This part is the backbone of a small folding quadcopter, clamped between a top and a belly shell. 50,000 a year. Datum: the plate's underside, on the centreline 67 behind the nose; nose toward -y, mm.

- Shells: outline 47 wide, y -67 to 52; top rim at z 8.5; six 1.7 screws at x ±18.4, y -46, 9, 44.
- Front arms: upright 5.0 to 5.1 posts at (±27.5, -17), ending at z -1.75 on a 6.6 washer; arm underside z 4. Each bends its post with 264 N·mm.
- Rear arms: level 5.0 journals at z 0, from (±25.1, 26.1) to (±19.2, 29.0), then 7.2 collars to (±16.7, 30.4). The belly holds the lower half. The motor leads come in through them. Folded, these arms lie under the plate at z -4 and stop on the front brackets.
- Open rear arms press down 18 N at y 11, z 4, within 2 mm outside the flank.
- Spring leaves, 15 x 3 x 1, bear on each post's 8.0 hub and each collar.
- Circuit board: underside z 3.7, holes (±12.2, -25.2) and (±12.2, 19.2).
- Camera pivots: 1.8 across, y -65.1, z 3.7, on a holder 22.4 wide; a foam pad rubs on each of its sides.
- Battery latch catches at y 49.
- Belly pegs: 1.8 across, at (±19, 14.5).
- Tail lamp: 3.0 across, lying along y through the tail's rim at x 0, z 8.5.

Everything that must line up sits on this piece, so I mould it in one shot of ABS: a 1 mm plate with a rim up to the top shell.

Each front post runs in a 9.2 mm bracket with about 2 mm of wall round a 5.12 mm bore. The bore opens slightly upward for draft. The bracket reaches below the plate, which lengthens the bearing to 5.3 mm and sinks the washer.

The rear journals get half bearings that are open below, so the arms lay in before the belly closes them. A rib 1.2 mm thick and 4 mm high takes the open arm's push: 18 N at 2 mm over 3.2 mm³ is 11 MPa. Its outer end is ramped.

The leaves drop into pockets that support only their ends. Two cross ribs tie the front brackets together. Four bosses carry the board, and windows in the plate let leads through; the edge of the last one, at y 49, is the latch's catch.

CAD program (FreeCAD, mm):

```python
"""Hinge deck. Here z = 0 is the ground under the legs: the plate's underside, the brief's z 0, is at z = 30.5."""

import math
import FreeCAD as App
import Part
from FreeCAD import Vector

WALL = 1.0
DRAFT = 0.6
SMALL_PILOT = 1.1
LARGE_CLEAR = 2.0
BOSS = 3.4
PIVOT_WASHER = 6.6
NOSE, TAIL, FLANK = -67, 52, 23.5
DECK_Z = 30.5
SEAM_Z = 39
FLOOR_Z = DECK_Z + WALL
OUTLINE = ((13.3, NOSE, 2.2), (FLANK, -54, 3), (FLANK, 36, 40), (22.8, TAIL, 5))
CHIN = -55
SHELL_SCREWS = [(s * 18.4, y) for s in (1, -1) for y in (-46, 9, 44)]
PEGS, PEG = [(s * 19, 14.5) for s in (1, -1)], 1.8
LATCH_EDGE = 49  # of the deck, behind which the pack's barb catches
DECK_RIBS = (-20.5, -14.4, -2)  # two tie the front hinges together, one bears the board under the button
DECK_WINDOWS = ((14.5, -52, -29), (9, -31, -21.5), (14.5, -13.5, -3.4), (14.5, -0.6, 15.5), (9, 13, 25), (10, 23, LATCH_EDGE), (15, 41, 47))  # half width, from, to
LED_D = 3
FRONT_RIGHT = (90, -72, -37)  # x, y, heading
REAR_RIGHT = (100, 69, 32)
REAR_LENGTH = 84.3
ARM_SEAM = 35.5
ARM_BOTTOM = ARM_SEAM - WALL
BEAM_ROOT = 20
PIVOT_BORE = 5.15
BARREL_R = 4
BRACKET_D, BRACKET_BOTTOM, BRACKET_SEAT = 9.2, 26.55, 28.9
FLIP_ANGLE = -59  # of the rear hinge's axis from its arm
BEARING, BEARING_R = (-10.4, -3.85), 3.7
COLLAR = (-13.3, -10.5)
COLLAR_R = 3.6
LEAD_WAY = 8.5  # of the rear leads in the deck; it opens into the window that their plug goes through
STOP_Y, STOP_T, STOP_L, STOP_RAMP = 11, 1.2, 3.6, 1.6  # rib under the front corner of an open rear arm's root
LEAF_L = 15
LEAF_W = 3
LEAF_T = 1
LEAF_SPAN = 13.6
LEAF_NOSE = 2.9
NOSE_W = 2
NOTCH = 0.45
PRELOAD = 0.2
FRONT_LEAF_X, FRONT_LEAF_Z = FLANK + NOTCH + PRELOAD - LEAF_NOSE, 35.6
REAR_LEAF_Z = DECK_Z + COLLAR_R - NOTCH - PRELOAD + LEAF_NOSE
PAD_FITTED = 1
PANEL_W = 22.4
PANEL_GAP = 0.25
TILT_Y = NOSE + 1.9
TILT_Z = 34.2
TILT_LUG = 1.8
TILT_LUG_L = 1.4
STOP_TAB_W = 10
STOP_TAB_T = 1.3
FLEX_WAY = 6.4
FRICTION_PAD, FRICTION_X, FRICTION_Y = (4, 3), PANEL_W / 2 + PAD_FITTED, 2.1
BOARD_Y = -3
BOARD_Z = 34.2
BOARD_SCREWS = [(s * 12.2, BOARD_Y + t * 22.2) for s in (1, -1) for t in (1, -1)]


def tan(degrees):
    return math.tan(math.radians(degrees))


def polar(r, degrees):
    return r * math.cos(math.radians(degrees)), r * math.sin(math.radians(degrees))


def frame(x, y, z, turn=0):
    """A frame at a point, turned about z."""
    return App.Placement(Vector(x, y, z), App.Rotation(Vector(0, 0, 1), turn))


def rounded(corners, z, inset=0.0):
    """The edges at z of a convex polygon through (x, y, corner radius), drawn in by the inset."""
    points = [Vector(x, y, z) for x, y, radius in corners]
    bends = []
    for i, (x, y, radius) in enumerate(corners):
        back = (points[i - 1] - points[i]).normalize()
        ahead = (points[(i + 1) % len(points)] - points[i]).normalize()
        inward = (back + ahead).normalize()
        half = back.getAngle(ahead) / 2
        corner = points[i] + inward * (inset / math.sin(half))
        if radius:
            r = radius - inset
            reach = r / math.tan(half)
            bends.append((corner + back * reach, corner + inward * (r / math.sin(half) - r), corner + ahead * reach))
        else:
            bends.append((corner,))
    edges = []
    for i, bend in enumerate(bends):
        if len(bend) == 3:
            edges.append(Part.Arc(*bend).toShape())
        edges.append(Part.LineSegment(bend[-1], bends[(i + 1) % len(bends)][0]).toShape())
    return edges


def plan(half):
    """A symmetric outline from its right half."""
    return [*half, *((-x, y, r) for x, y, r in half[::-1])]


def rectangle(x0, x1, y0, y1, radius=0.0):
    (x0, x1), (y0, y1) = sorted((x0, x1)), sorted((y0, y1))
    return [(x0, y0, radius), (x1, y0, radius), (x1, y1, radius), (x0, y1, radius)]


def prism(corners, z0, z1, draft=0.0, inset=0.0, at=None):
    """The outline at z0, drawn in by the draft on its way to z1."""
    start = rounded(corners, z0, inset)
    if draft:
        end = rounded(corners, z1, inset + abs(z1 - z0) * tan(draft))
        faces = [Part.Face(Part.Wire(start)), Part.Face(Part.Wire(end))]
        for e0, e1 in zip(start, end):
            if isinstance(e0.Curve, Part.Line):
                a, b = [v.Point for v in e0.Vertexes]
                c, d = [v.Point for v in e1.Vertexes]
                faces.append(Part.Face(Part.makePolygon([a, b, d, c, a])))
            else:
                faces.extend(Part.makeLoft([Part.Wire([e0]), Part.Wire([e1])], False, True).Faces)
        solid = Part.Solid(Part.Shell(faces))
    else:
        solid = Part.Face(Part.Wire(start)).extrude(Vector(0, 0, z1 - z0))
    return solid.transformed(at.toMatrix()) if at else solid


def post(points, d, z0, z1, draft=DRAFT):
    """Round bosses or cored holes, d across at z0 and narrower at z1."""
    tip, high = d / 2 - abs(z1 - z0) * tan(draft), abs(z1 - z0)
    bottom, top = (d / 2, tip) if z1 > z0 else (tip, d / 2)
    solids = []
    for x, y in points:
        base = Vector(x, y, min(z0, z1))
        if draft:
            solids.append(Part.makeCone(bottom, top, high, base))
        else:
            solids.append(Part.makeCylinder(d / 2, high, base))
    return solids


def bore(points, d, z0, z1):
    return post(points, d, z0, z1, 0)


def pilot(points, size, z0, z1):
    """The cored hole of a screw that enters at z0."""
    return post(points, size + 0.06, z0, z1)


def barrel(radius, span, at, angle=360):
    """A cylinder along the x axis of a frame; an angle of 180 keeps what lies above that axis."""
    solid = Part.makeCylinder(radius, span[1] - span[0], Vector(0, 0, 0), Vector(0, 0, 1), angle)
    along_x = App.Placement(Vector(span[0], 0, 0), App.Rotation(Vector(1, 1, 1), 120))
    return solid.transformed((at * along_x).toMatrix())


def arm_frame(arm):
    x, y, heading = arm
    return frame(x, y, 0, heading)


def flank_x(arm, y, inset=0.0):
    """Where the body's flank crosses the line y of an arm's frame."""
    c, s = polar(1, arm[2])
    return (FLANK + inset - arm[0] + y * s) / c


SWING_Y = BEAM_ROOT / 2 - BARREL_R + 0.3
SWING = Vector(flank_x(FRONT_RIGHT, SWING_Y, BARREL_R), SWING_Y, 0)  # the front hinge on its arm
SWING_AT = tuple(arm_frame(FRONT_RIGHT).multVec(SWING))[:2]
FLIP = frame(-REAR_LENGTH, 0, 0, FLIP_ANGLE)  # the rear hinge on its arm: x is its axis
FLIP_AT = arm_frame(REAR_RIGHT) * FLIP
ON_AXIS = frame(0, 0, DECK_Z)
TAIL_LAMP = frame(0, 0, SEAM_Z, 90)
LEAF_POCKET = (COLLAR[0] - 0.3, BEARING[0], -LEAF_L / 2 - 0.1, LEAF_L / 2 + 0.1)  # in the rear hinge's frame

x, y = SWING_AT
u0, u1, v0, v1 = LEAF_POCKET

# fittings of the right side
cheek = prism(rectangle(PANEL_W / 2 - 1, 14.6, NOSE, TILT_Y + FRICTION_Y), FLOOR_Z, TILT_Z + 2, DRAFT)  # cheek of the camera
backing = prism(rectangle(FRICTION_X, FRICTION_X + 1.2, TILT_Y + 1.5, TILT_Y + FRICTION_Y + FRICTION_PAD[1] + 0.3), FLOOR_Z, TILT_Z + 1.6, DRAFT)  # backs a friction pad
holder = prism(rectangle(FRONT_LEAF_X - 1.1, FLANK, y - LEAF_L / 2 - 1.2, y + LEAF_L / 2 + 1.2), FLOOR_Z, FRONT_LEAF_Z + LEAF_W - 0.2, DRAFT)
holder = holder.cut(prism(rectangle(FRONT_LEAF_X - 2, FLANK - 1, y - LEAF_SPAN / 2, y + LEAF_SPAN / 2), SEAM_Z, FLOOR_Z, DRAFT))
hood = prism(rectangle(u0 - 1.1, u1 + 1.1, v0 - 1.1, v1 + 1.1), FLOOR_Z, REAR_LEAF_Z + WALL, DRAFT, at=FLIP_AT)  # hood of the rear detent
inside = prism(plan(OUTLINE), DECK_Z, SEAM_Z, inset=WALL / 2)
fittings = [fitting.common(inside) for fitting in (cheek, backing, holder, hood)]
fittings.append(barrel(BEARING_R, BEARING, FLIP_AT * ON_AXIS, 180))
bracket = [(FLANK - 0.6, y - BRACKET_D / 2, 0), (x + BRACKET_D / 2, y - BRACKET_D / 2, BRACKET_D / 2 - 0.1),
           (x + BRACKET_D / 2, y + BRACKET_D / 2, BRACKET_D / 2 - 0.1), (FLANK - 0.6, y + BRACKET_D / 2, 0)]
fittings.append(prism(bracket, DECK_Z, ARM_BOTTOM - 0.05, DRAFT))
fittings.extend(post([SWING_AT], BRACKET_D, DECK_Z, BRACKET_BOTTOM))  # its skirt stops the folded rear arm
# bears the open rear arm's lift; the folding front arm rides up its ramp
stop = prism(rectangle(FLANK - 0.6, FLANK + STOP_L, STOP_Y - STOP_T / 2, STOP_Y + STOP_T / 2), DECK_Z, ARM_BOTTOM, DRAFT)
stop_end = FLANK + STOP_L - (ARM_BOTTOM - DECK_Z) * tan(DRAFT)
down, out = polar(STOP_RAMP, DRAFT)
high = Vector(stop_end - STOP_RAMP, STOP_Y - STOP_T, ARM_BOTTOM)
low = Vector(stop_end + out, STOP_Y - STOP_T, ARM_BOTTOM - down)
slope = low - high
high, low = high - slope, low + slope
ramp = Part.Face(Part.makePolygon([high, low, Vector(low.x, low.y, high.z), high])).extrude(Vector(0, 2 * STOP_T, 0))
fittings.append(stop.cut(ramp))

# rooms of the right side
rooms = [
    barrel(PIVOT_BORE / 2, (BEARING[0], BEARING[1] + 20), FLIP_AT * ON_AXIS),
    barrel(COLLAR_R + 0.2, LEAF_POCKET[:2], FLIP_AT * ON_AXIS),
    prism(rectangle(u0 - 0.05, u1 + 0.05, v0 - 0.05, v1 + 0.05), DECK_Z, REAR_LEAF_Z, DRAFT, at=FLIP_AT),
    prism(rectangle(u0 + 0.05, u1 - 0.05, -LEAF_SPAN / 2, LEAF_SPAN / 2), REAR_LEAF_Z, REAR_LEAF_Z + 1.5, at=FLIP_AT),
    prism(rectangle(u0 - LEAD_WAY, u0 + 0.5, -1, 1), REAR_LEAF_Z + 1.5, DECK_Z - 0.5, DRAFT, at=FLIP_AT),  # way for the leads
    prism(rectangle(FRONT_LEAF_X, FRONT_LEAF_X + LEAF_T + 0.15, y - LEAF_L / 2 - 0.1, y + LEAF_L / 2 + 0.1), FRONT_LEAF_Z, SEAM_Z + 1),
    prism(rectangle(FLANK - 2, FLANK + 1, y - NOSE_W / 2 - 0.35, y + NOSE_W / 2 + 0.35), SEAM_Z, FRONT_LEAF_Z - 0.1, 3),
    *post([SWING_AT], PIVOT_BORE - 0.03, DECK_Z, BRACKET_SEAT, 0),
    *post([SWING_AT], PIVOT_BORE - 0.03, DECK_Z, ARM_BOTTOM, -DRAFT),
    *post([SWING_AT], PIVOT_BORE + 0.7, ARM_BOTTOM, ARM_BOTTOM - 0.5, 45),
    *post([SWING_AT], PIVOT_WASHER + 0.5, BRACKET_BOTTOM, BRACKET_SEAT),
    prism(rectangle(0, PANEL_W / 2 + PANEL_GAP, NOSE - 1, CHIN - 0.3), DECK_Z, SEAM_Z + 1, -DRAFT),
    prism(rectangle(PANEL_W / 2, PANEL_W / 2 + TILT_LUG_L + 0.3, TILT_Y - TILT_LUG / 2 - 0.08, TILT_Y + TILT_LUG / 2 + 0.08), TILT_Z - TILT_LUG / 2, SEAM_Z + 1, -DRAFT),
]

part = prism(plan(OUTLINE), DECK_Z, SEAM_Z, DRAFT)
part = part.cut(prism(plan(OUTLINE), SEAM_Z, FLOOR_Z, DRAFT, inset=WALL + 0.1))
for half, y0, y1 in DECK_WINDOWS:
    part = part.cut(prism(rectangle(-half, half, y0, y1, 1.5), DECK_Z, FLOOR_Z))
for fitting in fittings:
    part = part.fuse(fitting)
part = part.removeSplitter()
part = part.fuse(post(BOARD_SCREWS, BOSS + 0.2, FLOOR_Z, BOARD_Z))
for rib in DECK_RIBS:
    part = part.fuse(prism(rectangle(0.6 - FLANK, FLANK - 0.6, rib - 0.6, rib + 0.6), FLOOR_Z, BOARD_Z - 0.15, DRAFT))
for s in (1, -1):  # stops the camera when it is tilted by 90 degrees
    part = part.fuse(prism(rectangle(s * FLEX_WAY / 2, s * (STOP_TAB_W / 2 + 1), CHIN - 0.2, CHIN + 1.4), FLOOR_Z, TILT_Z - STOP_TAB_T))
part = part.fuse(prism(rectangle(-0.6, 0.6, LATCH_EDGE + 0.2, TAIL - 0.6), FLOOR_Z, SEAM_Z - LED_D / 2 + 0.3, DRAFT))  # under the tail lamp
part = part.removeSplitter()
for room in rooms:
    part = part.cut(room)

# the left side mirrors the right one
part = part.common(Part.makeBox(2 * FLANK, TAIL - NOSE + 2, SEAM_Z + 1, Vector(0, NOSE - 1, 0)))
part = part.fuse(part.mirror(Vector(0, 0, 0), Vector(1, 0, 0))).removeSplitter()

part = part.cut(pilot(BOARD_SCREWS, SMALL_PILOT, BOARD_Z, DECK_Z))
part = part.cut(bore(SHELL_SCREWS, LARGE_CLEAR, DECK_Z, FLOOR_Z))
part = part.cut(bore(PEGS, PEG + 0.1, DECK_Z, FLOOR_Z))
part = part.cut(barrel(LED_D / 2 + 0.08, (LATCH_EDGE, TAIL + 1), TAIL_LAMP))

result = part.removeSplitter()
Part.show(result)
```
